Output half of a reducer's rotating cage. Heights start at the output face; the cranks lie on the X axis.

1. Table: pilot 76 mm, 12 deep; eight M8 on 110 mm. Cable pipe: four M4 on 60 mm in the pilot's floor.
2. Lip seal on 140 mm, heights 7.4 to 17.4. Main bearing: bore 130, heights 18 to 30.
3. Two crank bearings at X = ±48: cups 30 mm across, heights 17 to 27, without play. No grease may pass.
4. Discs between heights 30 and 50 orbit by 1 mm. Each has four windows between radii 33 and 56.5, 8 mm off the Y axis and 22 off the X axis, with 7.5 mm corners.
5. An end plate lies at 50.5, on six M8 screws and two 8 mm dowels at radius 45.
6. A 47.5 mm press tool passes through the centre.
7. Torque 1,472 N m, thrust 8,820 N, tilting 1,960 N m. 3,000 a year.

Torque from the end plate must cross the discs, so four posts grow from the flange in one piece, without a joint at their root. The blank is forged in 42CrMo4 with a ring where the posts will be. It is turned, and the ring is milled into posts.

The posts keep 1.5 mm inside the windows all round, which leaves 0.5 mm when the discs are at full orbit. Their tops hold the screw threads and the dowels.

The crank bores are blind, so no grease passes through them. They are 29.975 mm, which presses the cups in without play, and are line-bored with the end plate screwed on. A 25 mm pocket below gives the rotating cone room.

The 140 mm seal surface begins with a taper from 133 mm that opens the lip gently. The centre bore is 50 mm, so the press tool passes.

The part in CadQuery (millimetres):

```python
"""Output carrier. The output face lies at Z = -60, so a height in the brief is Z + 60."""

from math import cos, hypot, radians, sin, tan
import cadquery as cq

HEAVY_FIT = 0.025
EDGE = 0.5
TAP_DRILL = {4: 3.3, 5: 4.2, 8: 6.8}
PITCH = {4: 0.7, 5: 0.8, 8: 1.25}
DRILL_POINT = 140
CASE_D, CASE_W = 181, 53
BAND_TOP = -10
BAND_W = 20
BAND_FOOT = BAND_TOP - BAND_W
SEAL_BORE = 140
SEAL_LEAD_D, SEAL_LEAD_L = 133, 6.5  # the shaft's lead-in to DIN 3760, 28 degrees
MAIN_W = 12
MAIN_BORE = 130
THROW = 1
WINDOW_IN, WINDOW_OUT, WINDOW_X, WINDOW_Y, WINDOW_R = 33, 56.5, 8, 22, 7.5  # radii, the two straight sides, corners
POST_GAP = THROW + 0.5  # the posts stand this far inside the windows
CRANKS = 2
MODULE = 1
SUN_TEETH = 57
PLANET_TEETH = 39
CRANK_R = MODULE * (SUN_TEETH + PLANET_TEETH) / 2
FACE_GAP = 0.5  # the carrier's faces stand back from the discs
PLATE_FOOT, FLANGE_TOP = BAND_TOP + FACE_GAP, BAND_FOOT - FACE_GAP
FLANGE_COLLAR_Z = BAND_FOOT - MAIN_W
FLANGE_PROUD, FLANGE_BORE = 7, 50  # the output face stands clear of the heads of the case's M6 bolts
FLANGE_FOOT = -CASE_W - FLANGE_PROUD
DISH_D, DISH_DEPTH = 60, 5  # grease room in the flange's inner face
PILOT_D, PILOT_DEPTH = 76, 12  # output pilot, H7
OUTPUT_HOLES, OUTPUT_CIRCLE, OUTPUT_M, OUTPUT_DEPTH = 8, 110, 8, 13
PIPE_HOLES, PIPE_CIRCLE, PIPE_M, PIPE_DEPTH = 4, 60, 4, 6  # for the host's cable pipe
POST_CIRCLE, POST_ANGLES = 90, (44, 68)  # two holes in each post, for six screws and two dowels
SCREW_M = 8
SCREW_DEPTH = 12
DOWEL_HOLE = 7.98
DOWEL_HOLE_DEPTH = 12
TAPER_D = 30
TAPER_W = 12
WASHER_T = 1
CRANK_FOOT = BAND_FOOT - WASHER_T - TAPER_W
CONE_ROOM_D, CONE_ROOM = 25, 1.5  # under the lower bearing


def polar(r, angle):
    return r * cos(radians(angle)), r * sin(radians(angle))


def around(circle, count, start=0):
    return [polar(circle / 2, start + k * 360 / count) for k in range(count)]


CRANK_SPOTS = around(2 * CRANK_R, CRANKS)
SCREW_SPOTS = [spot for angle in (*POST_ANGLES, 180 - POST_ANGLES[0]) for spot in around(POST_CIRCLE, 2, angle)]
DOWEL_SPOTS = around(POST_CIRCLE, 2, 180 - POST_ANGLES[1])
OUTPUT_SPOTS = around(OUTPUT_CIRCLE, OUTPUT_HOLES, 180 / OUTPUT_HOLES)
PIPE_SPOTS = around(PIPE_CIRCLE, PIPE_HOLES, 180 / PIPE_HOLES)


def section(corners):
    """Half a section for revolving about Z. A corner is (diameter, height) or (diameter, height, chamfer)."""
    return cq.Workplane("XZ").polyline([(d / 2, z) for d, z in chamfered(corners)]).close()


def chamfered(corners):
    """The corners as (diameter, height), each chamfer as its two ends."""
    points = []
    for k, (d, z, *edge) in enumerate(corners):
        if not edge:
            points.append((d, z))
            continue
        for other in (corners[k - 1], corners[(k + 1) % len(corners)]):
            share = edge[0] / hypot((other[0] - d) / 2, other[1] - z)
            points.append((d + (other[0] - d) * share, z + (other[1] - z) * share))
    return points


def drilled_depth(m, depth):
    """A blind thread is drilled three pitches deeper than it is tapped."""
    return depth + 3 * PITCH[m]


def blind_hole(d, depth, m=None):
    """Section of a hole from z = 0 downward that ends in the drill's point; with m it is tapped."""
    core, floor = (TAP_DRILL[m], drilled_depth(m, depth)) if m else (d, depth)
    step = [(d, -depth), (core, -depth)] if m else []
    point = core / 2 / tan(radians(DRILL_POINT / 2))
    return section([(0, 0), (d + EDGE, 0), (d, -EDGE / 2), *step, (core, -floor), (0, -floor - point)])


def revolved(profile):
    return profile.revolve(360, (0, 0, 0), (0, 1, 0))


MAIN_SPIGOT = MAIN_BORE + HEAVY_FIT
CUP_SEAT = TAPER_D - HEAVY_FIT
FLANGE_SECTION = [
    (MAIN_SPIGOT, FLANGE_TOP, EDGE), (DISH_D, FLANGE_TOP), (DISH_D, FLANGE_TOP - DISH_DEPTH, 2 * EDGE),
    (FLANGE_BORE, FLANGE_TOP - DISH_DEPTH, EDGE), (FLANGE_BORE, FLANGE_FOOT + PILOT_DEPTH, EDGE),
    (PILOT_D, FLANGE_FOOT + PILOT_DEPTH), (PILOT_D, FLANGE_FOOT, EDGE), (SEAL_LEAD_D, FLANGE_FOOT), (SEAL_BORE, FLANGE_FOOT + SEAL_LEAD_L),
    (SEAL_BORE, FLANGE_COLLAR_Z), (MAIN_SPIGOT, FLANGE_COLLAR_Z)]

cup_seat = revolved(section([
    (0, FLANGE_TOP), (TAPER_D + 2 * EDGE, FLANGE_TOP), (CUP_SEAT, FLANGE_TOP - EDGE), (CUP_SEAT, CRANK_FOOT),
    (CONE_ROOM_D, CRANK_FOOT), (CONE_ROOM_D, CRANK_FOOT - CONE_ROOM), (0, CRANK_FOOT - CONE_ROOM)]))
screw_hole = revolved(blind_hole(SCREW_M, SCREW_DEPTH, SCREW_M))
dowel_hole = revolved(blind_hole(DOWEL_HOLE, DOWEL_HOLE_DEPTH))
output_hole = revolved(blind_hole(OUTPUT_M, OUTPUT_DEPTH, OUTPUT_M))
pipe_hole = revolved(blind_hole(PIPE_M, PIPE_DEPTH, PIPE_M))

post_height = PLATE_FOOT - FLANGE_TOP
post_plane = cq.Workplane("XY", origin=(0, 0, FLANGE_TOP))
posts = (
    post_plane.circle(WINDOW_OUT - POST_GAP).circle(WINDOW_IN + POST_GAP).extrude(post_height)
    .cut(cq.Workplane("XY", origin=(0, 0, FLANGE_TOP)).rect(2 * (WINDOW_X + POST_GAP), CASE_D).extrude(post_height))
    .cut(cq.Workplane("XY", origin=(0, 0, FLANGE_TOP)).rect(CASE_D, 2 * (WINDOW_Y + POST_GAP)).extrude(post_height))
    .edges("|Z").fillet(WINDOW_R - POST_GAP)
)

carrier = revolved(section(FLANGE_SECTION)).union(posts)
for spots, tool, height, flip in (
        (CRANK_SPOTS, cup_seat, 0, 0),
        (SCREW_SPOTS, screw_hole, PLATE_FOOT, 0), (DOWEL_SPOTS, dowel_hole, PLATE_FOOT, 0),
        (OUTPUT_SPOTS, output_hole, FLANGE_FOOT, 180), (PIPE_SPOTS, pipe_hole, FLANGE_FOOT + PILOT_DEPTH, 180)):
    if flip:
        tool = tool.rotate((0, 0, 0), (1, 0, 0), flip)
    for x, y in spots:
        carrier = carrier.cut(tool.translate((x, y, height)))

result = carrier
```
